Flasks, tube racks and microplates ride on this platform of a benchtop shaker, which circles on a 3 mm orbit at up to 1,000 rpm with 3 kg aboard. Origin: the platform's middle, level with the tops of its stand-offs.

- Four stand-offs at (±50, ±64) mm, 7 mm across flats, tapped M4. They also earth the platform.
- Round each, a rubber drip cap with a conical seat: 10 mm across at height 0, 16 mm at 3 mm.
- A loose mat, 220 x 296 x 3 mm, with a 1 mm chamfer round its underside, must lie flat and stay on.
- Clamps and racks use M4 screws at these ±x; ±y positions: 0, 45, 90; 0, 43, 86, 129. 25, 75; 0, 57, 114. 0, 75; 0, 57, 114. 0, 75; 43, 114. 55; 0, 96.
- Elastic bands 3 mm thick, or small wire hooks, hold loose ware.
- The fixed deck lies at -5 mm.
- Water, 70% ethanol, daily wiping.
- Low mass, as it adds to the shaking force.
- 3,000 a year.

I make the platform from one 2 mm sheet of aluminium 5052, punched, bent and anodised. The floor weighs about 222 × 299 × 2 mm × 2.7 g/cm³ = 0.36 kg; in steel it would be over 1 kg, all of it shaken.

Two millimetres is thin for an M4 thread: under three turns. Each of the 69 clamp holes therefore has a drawn collar, which brings the thread to 3.7 mm, or five turns.

Four lips leave 222 x 299 mm between them, so the mat drops in with 1 to 1.5 mm to spare each side. They stand 11.5 mm above the floor, and their 2 mm hook holes lie above the mat. Relief slots beside each bend keep the sheet from tearing.

At the stand-offs the floor is pressed into conical dimples 3 mm deep, which fit the drip caps. They sink a 2.2 mm screw head and a 0.5 mm toothed washer, which bites through the anodising for earth.

Corner tabs turn down 45° and end 3.9 mm above the deck, so a 3 mm band passes under.

The model, in build123d:

```python
"""Tray; z = 0 is the underside of its floor, 3 mm above the tops of the stand-offs."""

from math import radians, tan
from build123d import *

UP = (Align.CENTER, Align.CENTER, Align.MIN)
DOWN = (Align.CENTER, Align.CENTER, Align.MAX)
DRAFT = 1
STANDOFFS = [(x, y) for x in (-50, 50) for y in (-64, 64)]
TRAY_W, TRAY_L, TRAY_T, BEND_R = 222, 299, 2, 2
LIP_H, LIP_SETBACK, LIP_CORNER_R = 13.5, 24.5, 2
RELIEF_W, RELIEF_DEPTH = 2, 3  # beside each lip's bend
LIP_HOLE, LIP_HOLE_IN, LIP_HOLE_Z = 2, 4.5, 8.5
CORNER_CUT, TAB_W, TAB_L, TAB_APEX, TAB_R, TAB_ANGLE = 13, 15, 3, 5.5, 10, 45  # a harness band of 3 mm hooks under each tab
DIMPLE_D, DIMPLE_H = 10, 3
CLAMP_PATTERNS = [  # x and y of the M4 holes for flask clamps and racks, to each side of the middle
    ((0, 45, 90), (0, 43, 86, 129)),  # 35 x 10 ml
    ((25, 75), (0, 57, 114)),  # 20 x 25 ml
    ((0, 75), (0, 57, 114)),  # 15 x 50 ml
    ((0, 75), (43, 114)),  # 12 x 125 ml
    ((55,), (0, 96)),  # 6 x 250 ml, or 4 x 500 ml
]
CLAMP_HOLES = sorted({(sx * x, sy * y) for xs, ys in CLAMP_PATTERNS for x in xs for y in ys for sx in (-1, 1) for sy in (-1, 1)})
CLAMP_COLLAR_H = 1.7  # drawn collars hold the threads


def pin(d, h, draft=DRAFT, align=UP, mode=Mode.ADD):
    """A drafted round boss or hole that is d across at its free end."""
    radii = (d / 2 + h * tan(radians(draft)), d / 2)
    return Cone(*(radii if align == UP else radii[::-1]), h, align=align, mode=mode)


def bent(width, angle, leg):
    """A bend up from the edge y = 0 of the floor, and the leg that goes on from it."""
    hinge = Axis((0, 0, TRAY_T + BEND_R), (1, 0, 0))
    root = Face(Wire.make_polygon([(-width / 2, 0, 0), (width / 2, 0, 0), (width / 2, 0, TRAY_T), (-width / 2, 0, TRAY_T)]))
    return Solid.revolve(root, angle, hinge) + Solid.extrude(leg.face(), (0, 0, TRAY_T)).rotate(hinge, angle)

outer = TRAY_T + BEND_R
sides = [(Rot(0, 0, a), across / 2, along - 2 * LIP_SETBACK) for a, across, along in zip(range(0, 360, 90), 2 * (TRAY_L, TRAY_W), 2 * (TRAY_W, TRAY_L))]
with BuildSketch() as tab:
    Polygon((-TAB_W / 2, TAB_L), (-TAB_W / 2, 0), (TAB_W / 2, 0), (TAB_W / 2, TAB_L), (0, TAB_APEX), align=None)
    fillet(tab.vertices().sort_by(Axis.Y)[-1], TAB_R)
with BuildPart() as tray:
    with BuildSketch() as floor:
        Rectangle(TRAY_W, TRAY_L)
        chamfer(floor.vertices(), CORNER_CUT)
        for turn, edge, width in sides:
            with Locations(turn * Pos(0, edge)):
                Rectangle(width, 2 * BEND_R, mode=Mode.SUBTRACT)
                with GridLocations(width + RELIEF_W, 0, 2, 1):
                    Rectangle(RELIEF_W, 2 * RELIEF_DEPTH, mode=Mode.SUBTRACT)
    extrude(amount=TRAY_T)
    with Locations(CLAMP_HOLES):
        Cylinder(2 + TRAY_T / 2, CLAMP_COLLAR_H, align=DOWN)
        Hole(2)
    for turn, edge, width in sides:
        with BuildSketch(mode=Mode.PRIVATE) as lip:
            Rectangle(width, LIP_H - outer, align=(Align.CENTER, Align.MIN))
            fillet(lip.vertices().group_by(Axis.Y)[-1], LIP_CORNER_R)
            with Locations([(s * (width / 2 - LIP_HOLE_IN), LIP_HOLE_Z - outer) for s in (-1, 1)]):
                Circle(LIP_HOLE / 2, mode=Mode.SUBTRACT)
        add(turn * Pos(0, edge - BEND_R) * bent(width, 90, lip.sketch_local))
    for sx, sy, a in ((1, 1, -45), (-1, 1, 45), (-1, -1, 135), (1, -1, -135)):  # corners turned down
        add(Pos(sx * (TRAY_W - CORNER_CUT) / 2, sy * (TRAY_L - CORNER_CUT) / 2, TRAY_T) * Rot(0, 0, a) * Rot(0, 180, 0) * bent(TAB_W, TAB_ANGLE, tab.sketch))
    for z, mode in ((0, Mode.ADD), (TRAY_T, Mode.SUBTRACT)):  # dimples for the screw heads
        with Locations([(x, y, z) for x, y in STANDOFFS]):
            pin(DIMPLE_D, DIMPLE_H, 45, DOWN, mode)
    with Locations(STANDOFFS):
        Hole(2.25)

result = tray.part
```
